Under the deck of a duct robot hangs a small nozzle head that spins at about 6,000 rpm and throws disinfectant mist, and this part carries its shaft and leads air and liquid at up to 7 bar into it. The shaft lies level, 31 mm below the deck, on two 8 × 19 × 6 mm bearings, with a 6 mm tail that runs in a 6 × 12 × 4 mm lip seal; an M16 × 1 cap, 7 mm deep, closes the rear, with a 14 × 1.5 mm O-ring in the first 2 mm of the bore, and at the front the turning head's wide neck begins 36 mm from the rear face. Two M4 screws come down from the deck, 13 and 27 mm from the rear face, and reach to 10.8 mm above the shaft's axis; ten are needed a year.

Pressure and bearings must stay apart. From the rear come the cap's thread, the seal's 12 mm seat and a wall with a 6.6 mm hole for the shaft's tail; then a 16 mm chamber, and the 19 mm bore for both bearings with a circlip groove. What slips past the seal lands in the chamber and drips out through a 2 mm hole at the bottom, before it reaches the bearings.

The outside is a plain 31 mm cylinder, 35 mm long, which ends 1 mm short of the turning neck. Over the bearings that leaves 6 mm of wall for the front M4 thread. The hole opens into the bearing's bore, but the screw goes in only 4.7 mm and stays 1.3 mm clear of the ring.

I turn it from 303 bar, which bears disinfectant uncoated. It is worked from both ends, and the screw and drip holes are drilled in a jig.

CAD program (FreeCAD, mm):

```python
"""Spinner housing. z runs forward along the shaft from the rear face; +y is up, toward the deck."""

import FreeCAD as App
import Part
from FreeCAD import Vector
from math import cos, radians, sin, tan

PITCH = {4: 0.7}
B698 = (8, 19, 6)
DIAMETER, LENGTH, BEVEL = 31, 35, 2.5
CAP_THREAD, CAP_L = 16, 7
SEAL, SEAL_Z = (6, 12, 4), 10
BEARING_Z = 19.5
ROOM = (16, 16)
CLIP_GROOVE, CLIP_SLOT = 20, 1.1
WEEP = (2, 270, 17.5)
CAP_NECK = 2
CAP_PITCH = 1
HANGERS = (13, 27)


def section(corners):
    """Half the section of a turned piece, through corners (diameter, z) or (diameter, z, chamfer)."""
    points = [Vector(c[0] / 2, 0, c[1]) for c in corners]
    out = []
    for i, corner in enumerate(points):
        size = corners[i][2] if len(corners[i]) > 2 else 0
        if size:
            before, after = points[i - 1], points[(i + 1) % len(points)]
            out.append(corner + (before - corner).normalize() * size)
            out.append(corner + (after - corner).normalize() * size)
        else:
            out.append(corner)
    return Part.Face(Part.makePolygon(out + [out[0]]))


def groove(d, floor, z, width):
    """Corners of a groove that starts at z."""
    return [(d, z), (floor, z), (floor, z + width), (d, z + width)]


def inward(r, angle, z):
    """Where a radial hole starts, and its direction."""
    out = Vector(cos(radians(angle)), sin(radians(angle)), 0)
    return out * r + Vector(0, 0, z), out * -1


def drill(at, along, d, depth):
    """What a drill takes away, with its pointed end. It starts 1 mm outside the part."""
    r = d / 2
    return [Part.makeCylinder(r, depth + 1, at - along, along),
            Part.makeCone(r, 0, r * tan(radians(31)), at + along * depth, along)]


def tapped(at, along, size, length, depth):
    """A thread of that length, in a drilled hole."""
    return [*drill(at, along, size - PITCH[size], depth),
            Part.makeCylinder(size / 2, length + 1, at - along, along)]


tail, seal_d, seal_w = SEAL
wall, core = SEAL_Z + seal_w, CAP_THREAD - CAP_PITCH
bearing_d = B698[1]
clip_z = BEARING_Z + 2 * B698[2]

outside = [(DIAMETER, 0, BEVEL), (DIAMETER, LENGTH, BEVEL)]
inside = [
    (CAP_THREAD + 0.8, 0, 0.3), (CAP_THREAD + 0.8, CAP_NECK),
    (CAP_THREAD, CAP_NECK), (CAP_THREAD, CAP_L + 1),
    (core, CAP_L + 1), (core, SEAL_Z - 0.5),
    (seal_d, SEAL_Z - 0.5, 0.4), (seal_d, wall),
    (tail + 0.6, wall), (tail + 0.6, ROOM[1]),
    ROOM, (ROOM[0], BEARING_Z, 0.3),
    (bearing_d, BEARING_Z),
    *groove(bearing_d, CLIP_GROOVE, clip_z, CLIP_SLOT),
    (bearing_d, LENGTH, 0.5),
]
housing = section(outside + inside[::-1]).revolve(Vector(0, 0, 0), Vector(0, 0, 1), 360)

radius = DIAMETER / 2
holes = []
for z, length in zip(HANGERS, (6, 8)):
    holes += tapped(*inward(radius, 90, z), 4, length, length + 1.1)

weep_d, weep_angle, weep_z = WEEP
holes += drill(*inward(radius, weep_angle, weep_z), weep_d, radius - ROOM[0] / 2 + 0.5)

for cutter in holes:
    housing = housing.cut(cutter)

result = housing.removeSplitter()
Part.show(result)
```
